Sheet for the stator core of an eight-pole servo motor. The core is 175 mm long and works at 133 Hz.
- Housing: bore 175 mm, aluminium, fitted hot. The core must hold 140 Nm in it at a 100 K rise. A groove in the bore, 10 mm wide, reaches 90 mm from the axis at 225 degrees and sets the core's angle.
- Rotor: 110.5 mm across; leave 0.6 to 0.9 mm of gap.
- Winding: 36 slots, each for 44 wires of 1.25 mm and 0.3 mm insulation, fed in from the bore.
- Flux: 4.5 mWb a pole.
- The rotor's sheets, 105.5 mm across, must come from the same strip and the same die.
- The press shop runs 0.5 mm strip. With coating and glue a sheet takes 0.51 mm, so 343 fill a core: about 1,029,000 a year.

A million sheets a year and losses at 133 Hz call for stamped M400-50A, 0.5 mm thick.

The rim is 175.3 mm across, 0.3 mm over the housing's bore. Warmth takes 0.2 mm of that at 100 K and leaves 0.1 mm of grip. An 8 mm tongue reaches 89 mm from the axis and runs in the groove with 1 mm of play, so it sets the angle and carries no torque.

The bore is 112 mm, which gives 0.75 mm of gap. It also lets the rotor's sheet be blanked first from the middle, with about 3 mm to spare all round.

The teeth are parallel and 5 mm wide, so the flux doesn't crowd along them. The slots widen outward to a round floor of 3.9 mm radius, 77.3 mm from the axis. The 10.3 mm of yoke behind carries half a pole's flux at about 1.3 T. A 3 mm mouth lets the wires in.

The part in FreeCAD (millimetres):

```python
"""Stator lamination."""

import math

import FreeCAD as App
import Part
from FreeCAD import Vector

STATOR_D = 175
BORE_D = 112
SHEET = 0.5
SHRINK_FIT = 0.3  # the housing goes on at 160 C; warming takes 0.002 a kelvin off the fit, so 0.1 is left at 100 K
TONGUE_W, TONGUE_R, TONGUE_ANGLE = 8, 89, 225  # sets the core's angle, so that the winding's leads come under the opening in the housing where they leave; the shrink fit carries the torque
SLOTS = 36
TOOTH = 5
SLOT_MOUTH = 3
SLOT_R = 3.9
R_TIP = 57
R_NECK = 58
SLOT_ANGLE = 360 / SLOTS
R_ROUND = (SLOT_R + TOOTH / 2) / math.sin(math.radians(SLOT_ANGLE / 2))  # to the centre of a slot's round floor
R_SLOT = R_ROUND + SLOT_R
AXIS = Vector(0, 0, 1)


def tan(degrees):
    return math.tan(math.radians(degrees))


def polar(r, degrees):
    return r * math.cos(math.radians(degrees)), r * math.sin(math.radians(degrees))


def tongue():
    """The tongue on +x, its outer corners rounded."""
    key = Part.makeBox(6, TONGUE_W, SHEET, Vector(TONGUE_R - 6, -TONGUE_W / 2, 0))
    corners = [e for e in key.Edges
               if e.CenterOfMass.x > TONGUE_R - 1 and e.BoundBox.ZLength > SHEET / 2]
    return key.makeFillet(0.6, corners)


def slot_half(x):
    """Half the width of a slot between parallel teeth, x from the axis."""
    return x * tan(SLOT_ANGLE / 2) - TOOTH / 2 / math.cos(math.radians(SLOT_ANGLE / 2))


def slot_room(mouth):
    """A slot from the points of its mouth, along both flanks and round its floor."""
    dx, dy = polar(SLOT_R, 90 + SLOT_ANGLE / 2)
    flank = mouth + [(R_ROUND + dx, dy)]
    points = [Vector(x, y, 0) for x, y in flank[::-1]] + [Vector(x, -y, 0) for x, y in flank]
    floor = Part.Arc(points[-1], Vector(R_SLOT, 0, 0), points[0]).toShape()
    outline = Part.Wire(Part.makePolygon(points).Edges + [floor])
    return Part.Face(outline).extrude(Vector(0, 0, SHEET))


SLOT_NECK = [(BORE_D / 2 - 1, SLOT_MOUTH / 2), (R_TIP, SLOT_MOUTH / 2), (R_NECK, slot_half(R_NECK))]

lamination = Part.makeCylinder((STATOR_D + SHRINK_FIT) / 2, SHEET)
lamination = lamination.fuse(tongue()).removeSplitter()
lamination = lamination.rotated(Vector(0, 0, 0), AXIS, TONGUE_ANGLE)
lamination = lamination.cut(Part.makeCylinder(BORE_D / 2, SHEET))

slot = slot_room(SLOT_NECK)
lamination = lamination.cut([slot.rotated(Vector(0, 0, 0), AXIS, i * SLOT_ANGLE) for i in range(SLOTS)])

result = lamination
Part.show(result)
```
